Three of these gears carry the load in the last stage of a 25:1 planetary set, so 4,500 are needed a year. Each meshes with an 18-tooth sun and a fixed 72-tooth ring, module 0.6 and 20 degrees, shifted by +0.3 and -0.215 modules, with its own axis 13.5 mm from the sun's.

It turns at 330 rpm in grease on an 8 mm hardened pin with a needle cage K 8 x 11 x 13. Hard steel washers lie 13.6 mm apart on either side; the front one is 13.5 mm across. Each mesh brings about 390 N and the pin takes 790 N, doubled in an emergency stop. Backlash should stay near 0.04 mm a mesh.

Half the difference between ring and sun is 27 teeth. I cut 26 and shift them outward by 0.24 modules, which fits the 13.5 mm distance with the shifted sun and ring.

The needle cage has no outer ring, so the bore itself is the race, ground to 11.01 mm, and 1.7 mm of wall remains under the teeth. That calls for a hard surface on a tough core: 16MnCr5, turned, hobbed and case hardened to 0.24 mm.

The gear is 13.4 mm wide, which gives 0.1 mm of play at each washer. A hub 13.5 mm across stands 0.2 mm proud on both sides. It lies inside the teeth's root circle of 14.4 mm, so only the ground hubs rub and the teeth stay off the washers.

CAD program (FreeCAD, mm):

```python
"""Output planet."""

import math
import FreeCAD as App
import Part
from FreeCAD import Vector

BREAK = 0.3  # chamfer of small edges and of the mouths of holes
MODULE = 0.6
PRESSURE_ANGLE = 20
SUN_TEETH = 18
RING_TEETH = 72
PLANET_TEETH = (RING_TEETH - SUN_TEETH) // 2 - 1  # one tooth gives way to profile shift, which flattens the sun's flanks
PLANET_SHIFT = 0.24
BACKLASH = 0.04  # in each mesh, half off each wheel; with the needles' play, under 20 minutes of arc at the shaft
ROOT_ROUND = 0.2  # height of the rounded root of a hobbed tooth
PLANET_D = 17
OUT_PLANET_W = 13.4
PLANET_HUB_D = 13.5
PLANET_HUB_H = 0.2
OUT_PIN_D = 8
NEEDLE_D = 1.5
NEEDLE_PLAY = 0.01  # on the diameter, G6
RACE_D = OUT_PIN_D + 2 * NEEDLE_D + NEEDLE_PLAY  # the output planet's bore is the outer race


def polar(radius, angle):
    return Vector(radius * math.cos(math.radians(angle)), radius * math.sin(math.radians(angle)), 0)


def half_section(*corners):
    """The face of a turned piece, through corners (diameter, z)."""
    points = [Vector(d / 2, 0, z) for d, z in corners]
    return Part.Face(Part.makePolygon(points + points[:1]))


def flank(teeth, thickness, low, high):
    """Points (radius, angle from the tooth's middle) of an involute flank; it runs radially under the base circle."""
    alpha = math.radians(PRESSURE_ANGLE)
    base = MODULE * teeth / 2 * math.cos(alpha)
    foot = thickness / (MODULE * teeth) + math.tan(alpha) - alpha
    first, last = (math.sqrt(max((r / base) ** 2 - 1, 0)) for r in (low, high))
    rolls = [math.sqrt(first**2 + (last**2 - first**2) * k / 5) for k in range(6)]
    points = [(base * math.hypot(1, roll), math.degrees(foot - roll + math.atan(roll))) for roll in rolls]
    return [(low, points[0][1])] * (low < base - 0.1) + points


def spline(points):
    curve = Part.BSplineCurve()
    curve.interpolate(points)
    return curve.toShape()


def toothed(teeth, points, root, tip):
    """The face of a wheel with that flank between the radii root and tip; a tooth stands on +x."""
    pitch = 360 / teeth
    edges = []
    for k in range(teeth):
        rising = [polar(r, k * pitch - a) for r, a in points]
        falling = [polar(r, k * pitch + a) for r, a in points]
        following = polar(points[0][0], (k + 1) * pitch - points[0][1])
        edges += [
            spline(rising),
            Part.Arc(rising[-1], polar(tip, k * pitch), falling[-1]).toShape(),
            spline(falling),
            Part.Arc(falling[0], polar(root, (k + 0.5) * pitch), following).toShape(),
        ]
    return Part.Face(Part.Wire(edges))


def tooth_thickness(shift):
    """On the reference circle, without backlash."""
    return MODULE * (math.pi / 2 + 2 * shift * math.tan(math.radians(PRESSURE_ANGLE)))


def hobbed(teeth, shift):
    """The face of a hobbed wheel; its tips run just past the blank, which gives them their diameter."""
    root, tip = MODULE * (teeth / 2 + shift - 1.25), MODULE * (teeth / 2 + shift + 1.1)
    return toothed(teeth, flank(teeth, tooth_thickness(shift) - BACKLASH / 2, root + ROOT_ROUND, tip), root, tip)


width = OUT_PLANET_W
bore = RACE_D

face = width / 2 - PLANET_HUB_H
side = [
    (bore, width / 2 - BREAK),
    (bore + 2 * BREAK, width / 2),
    (PLANET_HUB_D, width / 2),
    (PLANET_HUB_D + 2 * PLANET_HUB_H, face),
    (PLANET_D - 2 * BREAK, face),
    (PLANET_D, face - BREAK),
]
section = half_section(*side, *[(d, -z) for d, z in reversed(side)])
# the blank's seam lies in a gap between teeth
section.rotate(Vector(0, 0, 0), Vector(0, 0, 1), 180 / PLANET_TEETH)
blank = section.revolve(Vector(0, 0, 0), Vector(0, 0, 1), 360)

profile = hobbed(PLANET_TEETH, PLANET_SHIFT)
wheel = profile.extrude(Vector(0, 0, width)).fuse(profile.extrude(Vector(0, 0, -width))).removeSplitter()

result = blank.common(wheel)
Part.show(result)
```
